We need the foot piece of a powered ankle brace. It brings 20 Nm, either way, from the brace to the wearer's right shoe. Ten a year, walked on indoors.

Datum: the piece's underside, directly below the ankle axis, which is 87 above it; x forward. The driven outer link is 54 wide and has M5 holes at x = ±20, 19 up. The inner bar is 22 wide and has M4 holes at x = 0, 19 and 31 up. Both lie against the piece's outside, their faces 148 apart.

It lies in a recess in the shoe's sole, which can be at most 11 deep. That depth must also hold 3 mm of rubber tread below and 1 mm of rubber above. Pressure sensors 18 across, at x = -33 and 123, need firm support. The wearer may lean on the ankle's toes-up stop.

Torque enters at the outer side and has to reach heel and ball of the foot, so one plate does it all: two upturned arms, a short tongue back and a long one forward. It is laser-cut and bent from 6 mm 5052, which takes a 9 mm inside radius cold; 7075 would crack.

With its rubber it fills 10 of the 11 mm. The outer arm is 54 wide, like its link, and under the sole it works in torsion: 3 × 20 Nm / (54 × 6²) = 31 MPa. The inner arm only guides and narrows to 20.

The tongues reach from x = -48 to 138, past both sensors. They taper from 50 mm at the root to 26 at the tip. Even the full 20 Nm bends the root by only 20 Nm / 300 mm³ = 67 MPa, against a yield near 190. The rest is reserve for a wearer on the stop; how hard they may lean is to be tested.

The holes are drilled after bending, so both arms' holes line up.

The part in CadQuery (millimetres):

```python
"""Stirrup."""

import cadquery as cq

CLEAR = {3: 3.4, 4: 4.5, 5: 5.5}
FOOT_W = 54
FOOT_BOLT_X = 20
FOOT_BOLT_Z = 19
STIRRUP_T, STIRRUP_R, STIRRUP_HALF, STIRRUP_NARROW = 6, 9, 74, 20
OUTER_FLANGE, INNER_FLANGE, INNER_BOLTS = 27, 39, (19, 31)
SOLE_HEEL, SOLE_TOE, SOLE_W, SOLE_NARROW = -48, 138, 50, 26  # the stirrup's tongues, which lie in the shoe's sole
STIRRUP_CORNER = 4


def stirrup_plan(outer, inner):
    """Wide at the outer end and narrow at the inner one, with a tongue under the heel and a long one under the ball of the foot."""
    def half(side, tip):
        return [
            (side * FOOT_W / 2, outer),
            (side * FOOT_W / 2, -SOLE_W / 2),
            (tip, -SOLE_NARROW / 2),
            (tip, SOLE_NARROW / 2),
            (side * STIRRUP_NARROW / 2, SOLE_W / 2),
            (side * STIRRUP_NARROW / 2, inner),
        ]

    return (
        cq.Workplane("XY")
        .polyline(half(1, SOLE_TOE) + half(-1, SOLE_HEEL)[::-1])
        .close()
        .extrude(INNER_FLANGE)
        .edges("|Z")
        .filter(lambda e: abs(abs(e.Center().y) - SOLE_W / 2) < 0.01)
        .fillet(12)
        .edges("|Z")
        .filter(lambda e: abs(abs(e.Center().y) - SOLE_NARROW / 2) < 0.01)
        .fillet(10)
    )


def make_stirrup():
    """The outer arm, in torsion, and the long tongue bring the ankle's torque to the shoe; they also bear the wearer who leans on the toes-up stop."""
    inside = STIRRUP_HALF - STIRRUP_T
    strip = (
        cq.Workplane("YZ")
        .polyline([
            (-STIRRUP_HALF, OUTER_FLANGE),
            (-STIRRUP_HALF, 0),
            (STIRRUP_HALF, 0),
            (STIRRUP_HALF, INNER_FLANGE),
            (inside, INNER_FLANGE),
            (inside, STIRRUP_T),
            (-inside, STIRRUP_T),
            (-inside, OUTER_FLANGE),
        ])
        .close()
        .extrude(SOLE_TOE + 1, both=True)
        .edges("|X")
        .filter(lambda e: abs(e.Center().z - STIRRUP_T) < 0.01)
        .fillet(STIRRUP_R)
        .edges("|X")
        .filter(lambda e: abs(e.Center().z) < 0.01)
        .fillet(STIRRUP_R + STIRRUP_T)
    )
    stirrup = (
        strip.intersect(stirrup_plan(-2 * STIRRUP_HALF, 2 * STIRRUP_HALF))
        .edges("|Y")
        .filter(lambda e: e.Center().z > OUTER_FLANGE - 1)
        .fillet(STIRRUP_CORNER)
    )
    foot_bolts = (
        cq.Workplane("XZ", origin=(0, -STIRRUP_HALF, 0))
        .pushPoints([(FOOT_BOLT_X, FOOT_BOLT_Z), (-FOOT_BOLT_X, FOOT_BOLT_Z)])
        .circle(CLEAR[5] / 2)
        .extrude(-STIRRUP_T)
    )
    inner_bolts = (
        cq.Workplane("XZ", origin=(0, STIRRUP_HALF, 0))
        .pushPoints([(0, z) for z in INNER_BOLTS])
        .circle(CLEAR[4] / 2)
        .extrude(STIRRUP_T)
    )
    return stirrup.cut(foot_bolts).cut(inner_bolts)


result = make_stirrup()
```
